Loose cables pass through a steel pipe in a robot's elbow and twist as the joint swings through 317°. The pipe's cut ends would wear their insulation. Design the lining for these ends; one design must serve both.

The pipe has a 48 mm bore and is 55 mm outside. Take its end face as the datum. At one end the lining stands in a 58 mm hole, and at neither may it rise more than 10 mm above the pipe. The bundle is 17 mm thick, greased and free to move; leave it a passage of at least 38 mm.

The lining must stay put without any part that a cable could catch on. There are two in each robot, so 3,000 a year.

Acetal slides well against cable insulation, takes grease and turns cleanly, so the guide is a small turned ring.

A 12 mm shank, 48.4 mm across, is pressed into the 48 mm bore; the interference holds it without screws or clips. An interference of 0.1 mm would be too little for that. Over 48 mm, acetal shrinks about 0.1 mm more than steel in 20 degrees of cooling, so a ring pressed in so lightly at 20 °C would be loose near freezing, and sooner once the plastic has relaxed. With half of the 0.4 mm relaxed and 0.1 mm lost to cold, 0.1 mm still grips, and the bore closes by only about 0.4 mm. A 54 mm brim rests on the pipe's end and stays inside the pipe's own 55 mm, so it also clears the 58 mm hole. The brim stands 8 mm high.

Inside, the narrowest bore is 42 mm, which leaves about 3 mm of wall. Toward the open end it flares over the last 6 mm, so cables that lean outward lie on a slope and not on a square edge. But the slope leans only 27° from the axis, and a cable that bends away more steeply would rub on a sharp corner at the rim; so the rim is rounded to a 2 mm radius, which opens the mouth to about 50.5 mm at its face. At the inner end it widens to 45 mm, which leaves only a low step to the pipe.

CAD program (FreeCAD, mm):

```python
"""J3 cable guide."""

import math
import FreeCAD as App
import Part
from FreeCAD import Vector

LEAD = 0.5
GUIDE_PRESS = 0.4  # interference of the acetal shank, which relaxes, and shrinks more than steel in the cold
RIM_RADIUS = 2  # for cables that bend away more steeply than the flare


def cable_guide(shank, brim, high, long=12):
    """A flared plastic mouth, pressed into a pipe's end or a casting, on which the twisting wires slide."""
    r = shank / 2
    outer = (shank + GUIDE_PRESS) / 2
    rim = brim / 2

    # the rounded rim touches the top and the flare at the same distance from their corner
    slope = math.atan2(6, 3)
    t = RIM_RADIUS * math.tan(slope / 2)
    top = Vector(r + t, 0, high)
    flare = Vector(r - t * math.cos(slope), 0, high - t * math.sin(slope))
    middle = Vector(r + t - RIM_RADIUS * math.sin(slope / 2), 0,
                    high - RIM_RADIUS + RIM_RADIUS * math.cos(slope / 2))

    outline = Part.makePolygon([
        top,
        Vector(rim - LEAD, 0, high),
        Vector(rim, 0, high - LEAD),
        Vector(rim, 0, LEAD),
        Vector(rim - LEAD, 0, 0),
        Vector(outer, 0, 0),
        Vector(outer, 0, -long + LEAD),
        Vector(outer - LEAD, 0, -long),
        Vector(r - 1.5, 0, -long),
        Vector(r - 3, 0, -long / 2),
        Vector(r - 3, 0, high - 6),
        flare,
    ])
    rounding = Part.Arc(flare, middle, top).toShape()
    profile = Part.Face(Part.Wire(outline.Edges + [rounding]))
    return profile.revolve(Vector(0, 0, 0), Vector(0, 0, 1), 360)


result = cable_guide(48, 54, 8)
Part.show(result)
```
